Two greased gear cases a year are needed for a combat robot, each carrying a motor and one end of an output shaft. From the shaft's axis, the motor's axis lies 81 mm away. The gear is 138 mm over its teeth and 16 mm wide; the pinion is 30 mm over its teeth and is already on the motor when that is fitted from behind. The motor weighs 3.1 kg and has a 32 mm pilot, 3 mm high, and four M5 threads on a 50.8 mm circle. An 18 mm lid closes the open side and holds the outer bearing. The inner bearing, 17 × 40 × 12, starts 22 mm from the lid's face and takes 2.3 kN when a wheel jams. Metal chips fly about outside.

The pinion has to enter through the motor's pilot hole, and at 30 mm over its teeth it passes the 32 mm bore. Bearing seat and pilot bore are cut in the same set-up, because their distance of 81 mm sets the gears' mesh.

The case is milled from 6061-T6 plate, 38 mm deep, with a 22 mm cavity that leaves 3 mm on each side of the gear. The 13 mm wall gives room for six M5 threads and two tight dowel holes that place the lid. Inside, the large end has a radius of 71 mm, 2 mm beyond the gear. The small end has 31 mm, enough for the counterbores of the motor's screws.

The 16 mm floor holds the whole 12 mm bearing, whose seat sees 2,300 / (40 × 12) = 5 MPa, and stays closed behind it. An M6 hole for a grease nipple opens at the gear's teeth.

The model, in build123d:

```python
"""Gear housing."""

from math import acos, cos, degrees, radians, sin, sqrt
from build123d import *

CLEAR = {3: 3.4, 4: 4.5, 5: 5.5, 6: 6.6, 8: 9, 12: 12.5}
COARSE = {3: 0.5, 4: 0.7, 5: 0.8, 6: 1, 8: 1.25, 12: 1.75}
TAP_DRILL = {4: 3.3, 5: 4.2, 6: 5, 8: 6.8, 12: 10.2}
LEAD_IN = 0.5
MODULE = 1.5
PINION_TEETH = 18
GEAR_TEETH = 90
CENTRES = MODULE * (PINION_TEETH + GEAR_TEETH) / 2
CASE_R, CASE_END_R, CASE_WALL = 84, 44, 13
HOUSING_T = 38
CAVITY = 22
CASE_SCREWS = [(x, s * y) for x, y in ((-55, 55), (60, 55), (100, 32.5)) for s in (-1, 1)]
CASE_TAP, COUNTERBORE_D, COUNTERBORE_DEEP = 16, 9.5, 6
DOWELS = [(-CASE_R + CASE_WALL / 2, 0), (CENTRES + CASE_END_R - CASE_WALL / 2, 0)]
DOWEL_D = 5
DOWEL_DEEP = 10
DOWEL_TIGHT = 4.98
NIPPLE_X = -65
SHAFT_BEARING = (17, 40, 12)  # 6203
SHAFT_RELIEF_D = 32
SHAFT_RELIEF_DEEP = 1.5
MOTOR_PILOT = 32
MOTOR_CIRCLE = 50.8
MOTOR_SCREWS = [(CENTRES + a * MOTOR_CIRCLE / sqrt(8), b * MOTOR_CIRCLE / sqrt(8)) for a in (-1, 1) for b in (-1, 1)]
HIGH = (Align.CENTER, Align.CENTER, Align.MAX)


def polar(r, angle, about=(0, 0)):
    return (about[0] + r * cos(radians(angle)), about[1] + r * sin(radians(angle)))


def rims(part, diameter, *heights):
    """The round edges of that diameter at those heights."""
    return [e for e in part.edges().filter_by(GeomType.CIRCLE) if abs(e.radius - diameter / 2) < 1e-4 and any(abs(e.arc_center.Z - z) < 1e-4 for z in heights)]


def drilled_depth(size, depth):
    return depth + 3 * COARSE[size]


def tapped_hole(size, depth):
    """A blind thread, with its tap drill three pitches deeper."""
    Cylinder(size / 2, depth, align=HIGH, mode=Mode.SUBTRACT)
    Cylinder(TAP_DRILL[size] / 2, drilled_depth(size, depth), align=HIGH, mode=Mode.SUBTRACT)


def case_outline(inset=0):
    """The gearbox seen along its shafts: two arcs and their tangents."""
    big, small = CASE_R - inset, CASE_END_R - inset
    lean = degrees(acos((big - small) / CENTRES))
    with BuildSketch() as outline:
        with BuildLine():
            ThreePointArc(polar(big, lean), (-big, 0), polar(big, -lean))
            ThreePointArc(polar(small, -lean, (CENTRES, 0)), (CENTRES + small, 0), polar(small, lean, (CENTRES, 0)))
            for side in (-1, 1):
                Line(polar(big, side * lean), polar(small, side * lean, (CENTRES, 0)))
        make_face()
    return outline.sketch


with BuildPart() as housing:
    extrude(case_outline(), HOUSING_T)
    extrude(case_outline(CASE_WALL), CAVITY, mode=Mode.SUBTRACT)
    with Locations((0, 0, CAVITY)):
        Hole(SHAFT_BEARING[1] / 2, SHAFT_BEARING[2])
        Hole(SHAFT_RELIEF_D / 2, SHAFT_BEARING[2] + SHAFT_RELIEF_DEEP)
    with Locations((CENTRES, 0)):
        Hole(MOTOR_PILOT / 2)
    chamfer(rims(housing, SHAFT_BEARING[1], CAVITY) + rims(housing, MOTOR_PILOT, HOUSING_T), LEAD_IN)
    with Locations(*[(x, y, CAVITY) for x, y in MOTOR_SCREWS]):
        Hole(CLEAR[5] / 2)
        Hole(COUNTERBORE_D / 2, COUNTERBORE_DEEP)
    with Locations(*[Plane((x, y, 0), z_dir=(0, 0, -1)) for x, y in CASE_SCREWS]):
        tapped_hole(5, CASE_TAP)
    with Locations(*DOWELS):
        Hole(DOWEL_TIGHT / 2, DOWEL_DEEP)
        Hole((DOWEL_D - 0.2) / 2, DOWEL_DEEP + 2)
    with Locations((NIPPLE_X, 0)):
        Hole(6 / 2)

result = housing.part
```
